This part closes the rear of a wheel motor, carries the shaft's rear bearing and gives the brake its friction face. Datum: the motor case's rear end face. Angles run anticlockwise from the top, seen from the wheel.

- Case: bore 115.05 mm, end face 135.9 mm across, three M4 threads on a 124 mm circle at 90, 210 and 330 degrees, and a 4 mm dowel at 0 standing out 5 mm.
- Bearing 15 × 32 × 9 mm, from 0 to 9 mm inside the case. It must slide, with a 31.6 mm wave washer squeezed to 1.6 mm behind it.
- Brake behind: 8 N m, three M5 screws on 90 mm at 30, 150 and 270 degrees. Its linings rub directly on your part; its 30 mm hub must not.
- Three M4 cover pillars on 124 mm at 40, 155 and 280 degrees.
- Four leads up to 4.2 mm at radius 55 mm, at 104, 115, 126 and 137 degrees.

Beyond radius 43 mm, stay within 3 mm inside the case. A cover of 136 mm bore slides over. 240 a year.

Because the linings rub on this part, it has to be steel: aluminium would score. I turn it from a slice of C45 bar, with spigot and bearing seat in one chucking, so that the bearing runs true to the case.

The flange is 135 mm across, inside the cover's bore, and 5 mm thick. A 114.98 mm spigot enters the case by 1.5 mm, short of the windings. At the brake screws this makes 6.5 mm of steel for their M5 threads.

A 42 mm boss holds the bearing in a 32.01 mm seat, 10.6 mm deep: 9 mm for the bearing and 1.6 mm for the wave washer. The 0.01 mm of play lets the washer push the bearing along.

On the back, a recess 32 mm across and 1.5 mm deep keeps the brake's hub off the steel. The dowel gets a 4.1 mm slip hole, the pillars M4 threads, and each lead its own 6 mm hole with room for a bush.

CAD program (CadQuery, mm):

```python
"""End shield. The motor case's rear end face lies at z = -46; z points to the wheel, x to the top."""

import math

import cadquery as cq

CLEAR = {3: 3.4, 4: 4.5, 5: 5.5, 6: 6.6, 8: 9, 10: 11, 12: 13.5}
CASE_SPIGOT = 136
CASE_PCD = 124
CASE_REAR = -46
DOWEL_SLIP = 4.1
SHIELD_Z = -51
REAR_BEARING_Z = -46
BEARINGS = {6804: (20, 32, 7), 6002: (15, 32, 9), 32005: (25, 47, 15)}  # ISO 15 and ISO 355: bore, outside and width
SEAT_SLIP = 0.01
WAVE_ROOM = 1.6
LEAD_R = 55
LEAD_HOLE = 6
LEADS = {104: 3.3, 115: 3.3, 126: 3.3, 137: 4.2}  # angle and diameter: three phases of 2.5 mm2, then Hall sensors and thermistor
SHIELD_T = 6.5
SHIELD_RECESS = 1.5  # the brake's hub runs clear of the friction face
MOTOR_OD = 115  # stator's outer diameter
BRAKE_PCD = 90  # circle of the three mounting screws
BRAKE_HUB = 30  # hub's outer diameter


def at_angles(radius, angles):
    """Places on a circle about z."""
    return [(radius * math.cos(math.radians(a)), radius * math.sin(math.radians(a))) for a in angles]


def circle_of(pcd, count, start=0):
    """Places on a bolt circle about z."""
    return at_angles(pcd / 2, [start + 360 * k / count for k in range(count)])


def steps(z, *lands, bore=False, edge=0.5):
    """A turned contour as (diameter, z) corners, from lands of (diameter, the z where it ends), with a chamfer on each standing edge."""
    contour, out = [], -1 if bore else 1
    for k, (d, end) in enumerate(lands):
        before, after = (out * (d - lands[j][0]) / 2 if 0 <= j < len(lands) else 2 * edge for j in (k - 1, k + 1))
        lead, trail = (min(edge, rise / 2) for rise in (before, after))
        contour += [(d - 2 * out * lead, z), (d, z + lead)] if lead > 0 else [(d, z)]
        contour += [(d, end - trail), (d - 2 * out * trail, end)] if trail > 0 else [(d, end)]
        z = end
    return contour


def turn(outside, inside):
    """Revolves what lies between two contours about z."""
    profile = [(d / 2, z) for d, z in [*outside, *reversed(inside)]]
    return cq.Workplane("XZ").polyline(profile).close().revolve(360, (0, 0), (0, 1))


REAR_BEARING_TOP = REAR_BEARING_Z + BEARINGS[6002][2]
SHIELD_SCREWS = circle_of(CASE_PCD, 3, start=90)
PILLARS = at_angles(CASE_PCD / 2, (40, 155, 280))  # uneven, so that the cover fits one way only
SHIELD_DOWEL = at_angles(CASE_PCD / 2, [0])
LEAD_HOLES = at_angles(LEAD_R, LEADS)
BRAKE_SCREWS = circle_of(BRAKE_PCD, 3, start=30)
SHIELD = (
    steps(SHIELD_Z, (CASE_SPIGOT - 1, CASE_REAR), (MOTOR_OD - 0.02, SHIELD_Z + SHIELD_T), (42, REAR_BEARING_TOP)),
    steps(SHIELD_Z, (BRAKE_HUB + 2, SHIELD_Z + SHIELD_RECESS), (25, REAR_BEARING_Z - WAVE_ROOM),
        (BEARINGS[6002][1] + SEAT_SLIP, REAR_BEARING_TOP), bore=True),
)

shield = turn(*SHIELD)  # steel: the brake's disc rubs on its back
for places, d in ((SHIELD_SCREWS, CLEAR[4]), (PILLARS, 4), (BRAKE_SCREWS, 5), (SHIELD_DOWEL, DOWEL_SLIP), (LEAD_HOLES, LEAD_HOLE)):
    holes = cq.Workplane("XY", origin=(0, 0, SHIELD_Z)).pushPoints(places).circle(d / 2).extrude(SHIELD_T)
    shield = shield.cut(holes)

result = shield
```
